The cover closes the rear of a motor over its encoder, to IP55 and at about 100 °C. It meets a gasket, 0.4 mm thick when pressed, on a bracket 80 mm square with R7.5 corner channels between flats 50 mm wide; the bracket has a spigot of 67.9 mm, 2 mm high, and four M3 threads at (20.5, 35.5) mm from the axis and its quarter turns, 5 mm of each used by an M3 x 30 screw. In the other four ears sit the bracket's own M4 bolts, at (35.5, 20.5) mm and its quarter turns; notches for their heads open the bracket's face beyond 31.2 mm one way and 13.9 mm the other from the axis, so the gasket must seal inside them. From the cover's joint face, the encoder's 56 mm board carries a connector up to 28.2 mm, and loose wires loop round it at up to 32.7 mm radius. On one flat, 6.5 mm from the joint, a 5 mm lead enters in a 6.8 mm rubber sleeve, under a clamp of 25.6 x 13 mm with two M2.5 screws 19.4 mm apart. The cover may be 45 mm long; 20,000 are needed a year.

A closed shell with pockets and screw ways, at 20,000 a year, suits die casting in A380. The joint is then faced and bored to 68 mm to centre on the spigot, and the outside is painted.

The cover is 33.6 mm long with a 2.5 mm end wall, which leaves 2.9 mm over the connector. The outside follows the bracket's section, with 1° of draft.

The four screw notches have their floors 24.6 mm from the joint, so an M3 x 30 screw gets its 5 mm of thread and its head lies inside the outline. Cored holes lighten the ears.

Hollows behind three flats thin the wall there to about 3 mm. The fourth flat stays thick, because the clamp's M2.5 holes are tapped there, 4.7 mm deep and blind. Draft would tilt the clamp, so a level seat is milled 39.5 mm from the axis, with a 6.8 mm hole for the sleeve.

CAD program (build123d, mm):

```python
"""Encoder cover."""

import math
from functools import cache
from build123d import *

SQUARE = 80
HALF = SQUARE / 2
ARM = 25  # half the width of a flat
EDGE_R = 2.5
CHANNEL_R = 7.5
BRACKET_Z = 104
BODY_LENGTH = 145
BOLT_AT = (35.5, 20.5)  # through bolts, in every second ear
SCREW_AT = BOLT_AT[::-1]  # cover screws, in the other four
DRAFT, CORE_DRAFT = 1, 3  # degrees; the hollow and the cored holes take 0.6 of the second, and the screw notches half
STOCK = 0.5  # on cast faces that are machined
CAST_R = 0.6  # inside corners as cast
LEAD_IN = 0.4
THREADS = {2.5: (0.45, 2.05, 2.9), 3: (0.5, 2.5, 3.4), 4: (0.7, 3.3, 4.5)}
DRILL_POINT = 118
BRACKET_T = 7
COVER_BORE, COVER_SPIGOT_L = 68, 2
COVER_GAP = 0.4
COVER_Z = BRACKET_Z + BRACKET_T + COVER_GAP
COVER_L, COVER_WALL = BODY_LENGTH - COVER_Z, 2.5
COVER_NOTCH = (17.4, 32, 3, 136 - COVER_Z)  # its two walls, corner radius, floor
COVER_LOBE = (24, 37.2)  # hollows behind three of the flats: width, reach
COVER_EDGE_R = 1.5
CLAMP_W = 25.6
CLAMP_L = 13
CLAMP_Z, CLAMP_PAD = COVER_Z + CLAMP_L / 2, HALF - STOCK
PAD_SIZE = (CLAMP_W + 1, CLAMP_L + 0.8, 3.2)  # the level seat under the clamp: width, length, corner radius
CLAMP_SCREW_X = 9.7
CLAMP_THREAD, CLAMP_DRILL = 4.7, 5.4
BUSH_HOLE = 6.8
TOP = (Align.CENTER, Align.CENTER, Align.MAX)


def lean(height, angle):
    return height * math.tan(math.radians(angle))


def four(x, y):
    """A point and its three quarter turns about the axis."""
    return [(x, y), (-y, x), (-x, -y), (y, -x)]


def outline(corners, plane=Plane.XY):
    """A sketch through corners (x, y), or (x, y, radius) where rounded."""
    with BuildSketch(plane) as sketch:
        Polygon(*[c[:2] for c in corners], align=None)
        for x, y, radius in (c for c in corners if len(c) == 3):
            fillet(sketch.vertices().sort_by_distance((x, y, 0))[0], radius)
    return sketch.sketch


def half_section(corners):
    """Half a section through the z axis, from corners (r, z), to be revolved."""
    return outline(corners, Plane.XZ)


def body_corners():
    quarter = [(HALF, ARM, EDGE_R), (ARM, ARM, CHANNEL_R), (ARM, HALF, EDGE_R)]
    return [(*four(x, y)[k], radius) for k in range(4) for x, y, radius in quarter]


def blind_hole(d, depth, drill_d, drill_depth):
    """A tapped or reamed hole down from z = 0, with the drill's point under it."""
    point = drill_d / 2 / math.tan(math.radians(DRILL_POINT / 2))
    with BuildPart() as hole:
        revolve(half_section([(0, 0), (d / 2, 0), (d / 2, -depth), (drill_d / 2, -depth), (drill_d / 2, -drill_depth), (0, -drill_depth - point)]), Axis.Z)
    return hole.part


def tapped(d, depth, drill_depth):
    return blind_hole(d, depth, THREADS[d][1], drill_depth)


def cored(d, depth, draft=CORE_DRAFT):
    """What a tapered core pin leaves, down from z = 0."""
    with BuildPart() as pin:
        revolve(half_section([(0, 0), (d / 2, 0), (d / 2 - lean(depth, draft), -depth, CAST_R), (0, -depth)]), Axis.Z)
    return pin.part


def corner_notch(x, y, radius, floor, height):
    """The room for a screw's head in an ear: all beyond x and y, above the floor."""
    with BuildPart() as notch:
        extrude(outline([(x, y, radius), (HALF + 5, y), (HALF + 5, HALF + 5), (x, HALF + 5)], Plane.XY.offset(floor)), height, taper=-CORE_DRAFT / 2)
    return notch.part


def register_profile(d, spigot_length):
    """Corners (r, z) of a short bore that centres on a spigot, from its face at z = 0."""
    return [(d / 2 + LEAD_IN, 0), (d / 2, LEAD_IN), (d / 2, spigot_length + 0.5)]


def register(d, spigot_length):
    """What facing and boring take off a casting's foot."""
    corners = register_profile(d, spigot_length)
    return half_section([(0, -1), (SQUARE, -1), (SQUARE, 0), *corners, (0, corners[-1][1])])


@cache
def cover_casting():
    width, reach = COVER_LOBE
    depth = COVER_L - COVER_WALL + STOCK
    with BuildPart() as room:
        with BuildSketch(Plane.XY.offset(-STOCK)) as plan:
            Circle(COVER_BORE / 2 - 0.25)
            for angle in (0, 180, 270):
                Rectangle(reach, width, rotation=angle, align=(Align.MIN, Align.CENTER))
            fillet(plan.vertices(), 2.5)
        extrude(amount=depth, taper=CORE_DRAFT * 0.6)
        fillet(room.edges().group_by(Axis.Z)[-1], 1.2)
    with BuildPart() as casting:
        extrude(outline(body_corners(), Plane.XY.offset(-STOCK)), COVER_L + STOCK, taper=DRAFT)
        fillet(casting.edges().group_by(Axis.Z)[-1], COVER_EDGE_R)
        add(room.part, mode=Mode.SUBTRACT)
        with PolarLocations(0, 4):
            add(corner_notch(*COVER_NOTCH, COVER_L), mode=Mode.SUBTRACT)
        with Locations(*[Location((x, y, -STOCK), (180, 0, 0)) for x, y in four(BOLT_AT[0] - 0.7, BOLT_AT[1] - 0.5)]):
            add(cored(6, 28, 1.8), mode=Mode.SUBTRACT)  # lightens the ears over the bolts
        with Locations(*[Location((x, y, -STOCK), (180, 0, 0)) for x, y in four(*SCREW_AT)]):
            add(cored(5.6, COVER_NOTCH[3] - COVER_WALL, 1.8), mode=Mode.SUBTRACT)  # the screws' ways
    return casting.part


with BuildPart() as cover:
    add(cover_casting())
    revolve(register(COVER_BORE, COVER_SPIGOT_L), Axis.Z, mode=Mode.SUBTRACT)
    with Locations(*four(*SCREW_AT)):
        Hole(THREADS[3][2] / 2)
    with BuildSketch(Plane.XZ.offset(-CLAMP_PAD)):
        RectangleRounded(PAD_SIZE[0], 2 * PAD_SIZE[1], PAD_SIZE[2])  # level seat for the lead clamp
    extrude(amount=-1, mode=Mode.SUBTRACT)
    with Locations(Location((0, CLAMP_PAD, CLAMP_Z - COVER_Z), (-90, 0, 0))):
        Cylinder(BUSH_HOLE / 2, 10, align=TOP, mode=Mode.SUBTRACT)
        with GridLocations(2 * CLAMP_SCREW_X, 0, 2, 1):
            add(tapped(2.5, CLAMP_THREAD, CLAMP_DRILL), mode=Mode.SUBTRACT)

result = cover.part
```
